Needed: 3,000 shafts a year for the cradle that carries a floor sweeper's roller. The shaft joins two roller arms and a lift lever, and swings with them through 18°.

- Measured from the shaft's middle, the lever is at 0 and the arms, each 4 thick, at +200 and −196. All three are steel and must never slip round.
- The ends turn in plain bushes, whose flanges face each other 428 apart. Shoulder screws through the bushes have an M6 thread 11 long.
- The actuator pulls the lever with up to 700 N, 40 from the axis.
- The roller lies 133 from the axis. If one arm takes the whole working torque of 8 N m, the roller must stay level within 1 mm.

The pull in the middle sets the diameter. On a span of 427, 700 N gives 700 × 427 / 4 = 75 N m. In a 16 mm bar that is 186 MPa, and the 28 N m of torque adds 35 MPa of shear, 196 MPa together. S235 bears this. A 14 mm bar would see 277 MPa from bending alone and yield.

Stiffness is no problem. With 8 N m over the 196 to one arm, the bar twists by 0.003 rad, or 0.4 mm at the roller.

So the shaft is plain bright bar, sawn to 427, which leaves 1 of end play between the flanges. Arms and lever are welded on, so nothing can slip, and the whole is powder coated. Each end has an M6 thread 13 deep for the 11 long screw, and a 0.5 chamfer. No turned journals are needed, since the screws' shoulders are the bearings.

CAD program (CadQuery, mm):

```python
"""Cradle shaft, drawn along z from its end on the minus side; the middle, from which the brief measures, is at z = 213.5."""

import cadquery as cq

FRAME_X = 215
PIVOT_THREAD = 13
SWING_D = 16

BUSH_ROOM = 1.5  # a bush's flange, 1 thick, and half the end play
SWING_SHAFT_L = 2 * (FRAME_X - BUSH_ROOM)


def tapped_hole(plane, size, pitch, depth):
    """A blind thread that runs against the plane's normal, with its tap drill and point."""
    core, deep = (size - pitch) / 2, depth + 3 * pitch
    section = cq.Plane(origin=plane.origin, xDir=plane.xDir, normal=-plane.yDir)
    return (
        cq.Workplane(section)
        .polyline([(0, 0), (size / 2, 0), (size / 2, -depth), (core, -depth), (core, -deep), (0, -deep - 0.6 * core)])
        .close()
        .revolve(360, (0, 0), (0, 1))
    )


diameter = SWING_D
length = SWING_SHAFT_L

shaft = cq.Workplane("XY").circle(diameter / 2).extrude(length).edges("%CIRCLE").chamfer(0.5)
for z, normal in ((length, (0, 0, 1)), (0, (0, 0, -1))):
    end = cq.Plane(origin=(0, 0, z), xDir=(1, 0, 0), normal=normal)
    shaft = shaft.cut(tapped_hole(end, 6, 1, PIVOT_THREAD))

result = shaft
```
